Equipment is bolted on top of a small robot vehicle at four points, 405 by 610 mm apart, and each point needs a threaded mount: 120 a year. The mount closes the top of an upright steel tube, 30 mm square outside and 26 mm inside, and must offer a level face 4 mm above the tube's end. An M10 bolt comes down from above, tightened to 47 N m, and its tip reaches 18 mm below that face; a sleeve with a 28 mm foot is clamped on the face. The four threads must lie true to 0.2 mm after the frame is welded, and fitters lower heavy units on to them without seeing the holes.

A thread cut before welding would move with the frame, and 0.2 mm is asked. So this piece is turned solid from S235 bar, which welds well to the tube, and is drilled and tapped from a jig once the frame is finished.

A 25.6 mm spigot, 21 mm long, centres it in the tube. A flange 32 mm across and 4 mm thick rests on the tube's end and reaches past the sleeve's 28 mm foot all round. Being round, it does not close the square tube by itself: the tube's inner corners lie about 18 mm from the axis and the flange reaches 16 mm, so the flange alone would leave each corner open by 2 mm. The weld fills these four corners: a bead 3 mm high runs from the flange's edge out on to the tube's 2 mm wall, and stays 1 mm below the face. It may reach the tube's outer corners, 20 mm from the axis. A plastic cover lies round the flange at that height with a 38 mm hole, so its designer is asked to open the hole to 42 mm.

47 N m pulls the bolt with about 23 kN. The bolt has 15 mm of full thread below the mouth, so the thread shears at roughly 65 MPa, which mild steel bears. The total length of 25 mm leaves thread beyond the bolt's tip. The mouth is a cone, 14 mm wide at the face, that leads in a bolt the fitter cannot see.

The model, in CadQuery:

```python
"""Deck nut. M10 with a conical mouth, for the top unit."""

import cadquery as cq

LEAD_IN = 0.5
TUBE = 30
STEEL_WALL = 2
NUT_FLANGE_D = 32  # the weld fills the tube's four corners beside it, 3 high at most
NUT_FLANGE_T = 4
NUT_L = 25
NUT_SPIGOT_R = TUBE / 2 - STEEL_WALL - 0.2

spigot = (
    cq.Workplane("XY")
    .circle(NUT_SPIGOT_R)
    .extrude(NUT_FLANGE_T - NUT_L)
    .faces("<Z")
    .edges()
    .chamfer(1)
)

result = (
    cq.Workplane("XY")
    .circle(NUT_FLANGE_D / 2)
    .extrude(NUT_FLANGE_T)
    .faces(">Z")
    .edges()
    .chamfer(LEAD_IN)
    .union(spigot)
    .faces(">Z")
    .workplane(origin=(0, 0, NUT_FLANGE_T))
    .cskHole(10, 14, 90)
)
```
